- A technician opens and shuts the hood of a laboratory machine with one gloved hand. This is what the hand takes hold of.
- It sits on the outside of the hood's upright front, a 5 mm acrylic panel with two 5.5 mm holes, level and 148 mm apart. The inside of the panel can be reached with a tool.
- Room for the hand: at least 100 mm along the grip and 30 mm between grip and panel.
- Force: about 6 N, pulling or pushing, while the hood turns through 105°.
- Wet gloves bring ethanol, xylene and stains; it is wiped daily.
- Quantity: 200 a year.

A bent rod gives a round grip with no seams to hold stain. I take 12 mm 304 rod, which stands the solvents bare, bend it to a U and polish it. No coating can wear off under the hand.

The legs are 148 mm apart to suit the panel. The grip's axis stands 38 mm out, which leaves 32 mm behind it for gloved fingers. Both bends have 18 mm radius on the axis, so 112 mm of the grip is straight.

They also leave 20 mm of straight leg. The bender can clamp there, and the 14.4 mm deep tapping hole stays within the straight part. Each end has an M5 thread, 12 mm deep, for a screw from inside the hood, so the outside stays smooth to wipe.

The flat 12 mm end bears on 0.785 x (12² - 5.5²) = 89 mm² of acrylic around each hole, ample for 6 N.

CAD program (CadQuery, mm):

```python
"""Handle."""

import cadquery as cq

HANDLE_D = 12
HANDLE_SPAN = 148
HANDLE_OUT = 38
HANDLE_R = 18
HANDLE_TAP = 12
THREAD_PITCH = {3: 0.5, 4: 0.7, 5: 0.8}
SIDES = (-1, 1)

HANDLE_ENDS = [(s * HANDLE_SPAN / 2, 0) for s in SIDES]


def drill(body, places, d, depth=4):
    return body.cut(cq.Workplane("XZ").pushPoints(places).circle(d / 2).extrude(depth))


def tap(body, places, d, depth, run_out=3):
    """Blind threads, drilled run_out pitches deeper."""
    body = drill(body, places, d, depth)
    return drill(body, places, d - THREAD_PITCH[d], depth + run_out * THREAD_PITCH[d])


half = HANDLE_SPAN / 2
path = (
    cq.Workplane("XY")
    .moveTo(-half, 0)
    .lineTo(-half, -HANDLE_OUT + HANDLE_R)
    .tangentArcPoint((HANDLE_R, -HANDLE_R))
    .lineTo(half - HANDLE_R, -HANDLE_OUT)
    .tangentArcPoint((HANDLE_R, HANDLE_R))
    .lineTo(half, 0)
)
handle = cq.Workplane("XZ", origin=(-half, 0, 0)).circle(HANDLE_D / 2).sweep(path)

result = tap(handle, HANDLE_ENDS, 5, HANDLE_TAP)
```
